We need one pin for five pivots under a small indoor robot: two swinging wheel carriers and three free-running 50 mm wheels. Ten a year.

Each pivot is a pair of plastic lugs, 5 thick, 38.6 over their outer faces, with 5.1 mm holes. Between them sits a hub 28 long with a bore of 5.1 to 5.2. The free wheels run directly on the pin at up to 4.5 turns a second. The worst load is about 90 N across the pin, spread over the hub.

The pin goes in from one side only and must not creep out either way. Two of the five are pushed in through an 8.6 mm tunnel that ends at the first lug. The far end can be reached from above or below, not from straight ahead. It has to come out again for a new wheel. Expect floor dust and the odd damp patch.

Since the hubs run directly on it, the pin should be smooth and shouldn't rust. I turn it from 303 stainless, which cuts cleanly, and leave the 8 mm bar as the head. That head passes the 8.6 tunnel.

The shank is 5 across. With 90 N spread over a 28 hub, between lugs whose middles are 33.6 apart, the bending moment is 45 x (16.8 - 7) = 441 N mm. Over a section modulus of 12.3 mm³ that is 36 MPa, which is little for steel.

From the head to the groove it measures 38.8, so the lugs keep 0.2 of play and aren't squeezed onto the hub. The groove is 4 across and 0.9 wide for a size 4 E-clip, which slides on from the side, where there is access, and comes off with a screwdriver. Beyond it, 1.5 of shank backs the clip, with a 0.5 chamfer to find the holes.

The model, in CadQuery:

```python
"""Axle pin."""

import cadquery as cq

PLAY = 0.3  # between printed pieces that move or nest
HUB_W, LUG_T, PIN_D = 28, 5, 5  # hubs of wheel arms and omni wheels, the lugs beside them, their pin
FORK_W = HUB_W + 2 * PLAY + 2 * LUG_T
PIN_HEAD_D, PIN_HEAD, PIN_GROOVE_D, PIN_GROOVE, PIN_TIP = 8, 1.5, 4, 0.9, 1.5
PIN_GRIP = FORK_W + 0.2


r, groove_end = PIN_D / 2, PIN_GRIP + PIN_GROOVE
pin = (
    cq.Workplane("XZ")
    .polyline([
        (0, -PIN_HEAD),
        (PIN_HEAD_D / 2, -PIN_HEAD),
        (PIN_HEAD_D / 2, 0),
        (r, 0),
        (r, PIN_GRIP),
        (PIN_GROOVE_D / 2, PIN_GRIP),
        (PIN_GROOVE_D / 2, groove_end),
        (r, groove_end),
        (r, groove_end + PIN_TIP),
        (0, groove_end + PIN_TIP),
    ])
    .close()
    .revolve(360, (0, 0, 0), (0, 1, 0))
    .faces(">Z")
    .edges("%CIRCLE")
    .chamfer(0.5)
)

result = pin
```
